- Carries the front idler fork of a mower's track and slides to set the track's tension.
- It runs in a fixed guide with a bore of 46.8 mm wide by 34.1 mm high. Datum: the guide's front end, on its axis.
- With the track taut, the fork's back plate, 62.5 × 68 mm, begins 40 mm ahead of the datum. The tensioning screw's tip is 152 mm behind it and presses on a 4.8 mm cap that closes this part's rear end.
- Travel from there: 40 mm back, 40 mm forward.
- The idler's centre is 119 mm ahead of the back plate's rear face and 19 mm above the axis. Worst load there: 3.1 kN rearward with 1.1 kN down.
- Needed: 1,000 a year, for wet and muddy work. Both sliding surfaces are coated, and the guide has an inner weld seam.

This is a strut and a beam at once, so a rectangular tube suits it: 44.45 × 31.75 mm S235 with a 2.8 mm wall. It leaves 2.3 mm of play each way in the guide for seam, coating and dirt.

The worst place is the guide's front end with the slider fully forward. The idler is then 199 mm ahead. The downward load bends the tube by 1.1 × 199 = 219 N m, and the rearward load, 19 mm above the axis, takes 59 off again. With a section modulus of about 3.6 cm³ that is 45 MPa, plus 8 MPa of thrust, so S235 is ample.

It is sawn square to 187 mm. That reaches from the fork's plate to the cap and keeps 107 mm inside the guide at full stretch, more than twice its own width, so that it doesn't jam.

CAD program (FreeCAD, mm):

```python
"""Slider. Its origin is on its axis at the rear end, 147 mm behind the datum when the track is taut; z points forward and y up.

FORK_X and SLIDER_X are places along the mower, where the datum lies at 405.
"""

import FreeCAD as App
import Part
from FreeCAD import Vector

WALL, TUBE_R = 2.8, 5  # the tube's wall and outer corner radius
FORK_X = 445
SLIDER, SLIDER_X = (44.45, 31.75), 258


def rounded_bar(w, h, r, length):
    bar = Part.makeBox(w, h, length, Vector(-w / 2, -h / 2, 0))
    corners = [e for e in bar.Edges if abs(e.CenterOfMass.z - length / 2) < 1e-6]
    return bar.makeFillet(r, corners)


def plain_tube(w, h, wall, length):
    outer = rounded_bar(w, h, TUBE_R, length)
    inner = rounded_bar(w - 2 * wall, h - 2 * wall, TUBE_R - wall, length)
    return outer.cut(inner)


def make_slider():
    return plain_tube(*SLIDER, WALL, FORK_X - SLIDER_X)


result = make_slider()
Part.show(result)
```
